The lid for a hollow antenna boom on a drone, closing it from below. A data antenna also hangs from it. Make 240 a year.

Positions are from the hub's middle, x outward:
- The boom's open underside runs from x = 75 to 269. It is 48 mm wide to x = 116 and narrows to 36 mm at x = 146.
- M2.5 threads in the boom: (93, ±12.5), (153, ±13.5), (211, ±13.5), (263, ±13) and (264, 0).
- Three M3 bolts that hold the boom to the hub pass through at (83, 0) and (107, ±20).
- The antenna weighs 18 g and swivels by hand through 90°. Its jack at (233, 5) has a 9 mm square body inside the boom and a 6.35 mm thread pointing down.
- It must let radio signals through and come off for service.

The lid carries little, so it can be thin, but it must let radio signals pass. I sinter it in PA12, which needs no mould at 240 a year.

It is a 2 mm plate with the boom's own outline. Nine screws hold it, in 3.2 mm holes that forgive some shrinkage. The three M3 bolts pass 3.6 mm holes, with their heads on the lid, so they clamp it as well. The price is that the boom comes free of the hub when the lid is taken off.

The antenna's thread goes through a 6.6 mm hole. Tightening its nut, or screwing the antenna on, would turn the jack and twist its cable. Two ribs, 4 mm high and 9.4 mm apart, hold the square body on two sides. The lower edge has a 0.8 mm chamfer, and a shallow groove runs along the middle.

CAD program (CadQuery, mm):

```python
"""Boom cover."""

import cadquery as cq

HUB_HALF = 114
BOOM_X = (75, 269)
BOOM_COVER_T = 2
BOOM_EDGE = 0.8
BOOM_ROOT_HALF, BOOM_HALF = 24, 18
BOOM_BOLTS = [(83, 0), (107, -20), (107, 20)]
BOOM_SCREWS = [(x, s * y) for x, y in ((93, 12.5), (153, 13.5), (211, 13.5), (263, 13)) for s in (-1, 1)] + [(264, 0)]
ROD_AT = (233, 5)
JACK_HALF = 4.5


def mirrored(half):
    """An outline that is symmetric about x, from its half at +y."""
    return half + [(x, -y) for x, y in reversed(half)]


def jack_ribs(x, y, z0, z1):
    """Two ribs that keep an antenna jack's square body from turning."""
    return (
        cq.Workplane("XY", origin=(x, y, z0))
        .pushPoints([(0, s * (JACK_HALF + 1.2)) for s in (-1, 1)])
        .rect(2 * JACK_HALF, 2)
        .extrude(z1 - z0)
    )


boom_plan = mirrored([
    (BOOM_X[0], BOOM_ROOT_HALF),
    (HUB_HALF + 2, BOOM_ROOT_HALF),
    (146, BOOM_HALF),
    (BOOM_X[1], BOOM_HALF),
])

cover = (
    cq.Workplane("XY")
    .polyline(boom_plan)
    .close()
    .extrude(BOOM_COVER_T)
    .edges("|Z").edges(cq.selectors.BoxSelector((110, -30, -1), (150, 30, BOOM_COVER_T + 1)))
    .fillet(10)
    .edges("|Z and <X").fillet(9)
    .edges("|Z and >X").fillet(5)
    .faces("<Z").edges().chamfer(BOOM_EDGE)
)
cover = cover.union(jack_ribs(*ROD_AT, BOOM_COVER_T, BOOM_COVER_T + 4))

# centre seam
seam_x0, seam_x1 = BOOM_BOLTS[0][0] + 5, BOOM_SCREWS[-1][0] - 5
seam = (
    cq.Workplane("XY")
    .box(seam_x1 - seam_x0, 1.2, 0.5, centered=(False, True, False))
    .translate((seam_x0, 0, 0))
)
cover = cover.cut(seam)

for places, d in ((BOOM_BOLTS, 3.6), (BOOM_SCREWS, 3.2), ([ROD_AT], 6.6)):
    cover = cover.cut(cq.Workplane("XY").pushPoints(places).circle(d / 2).extrude(BOOM_COVER_T))

result = cover
```
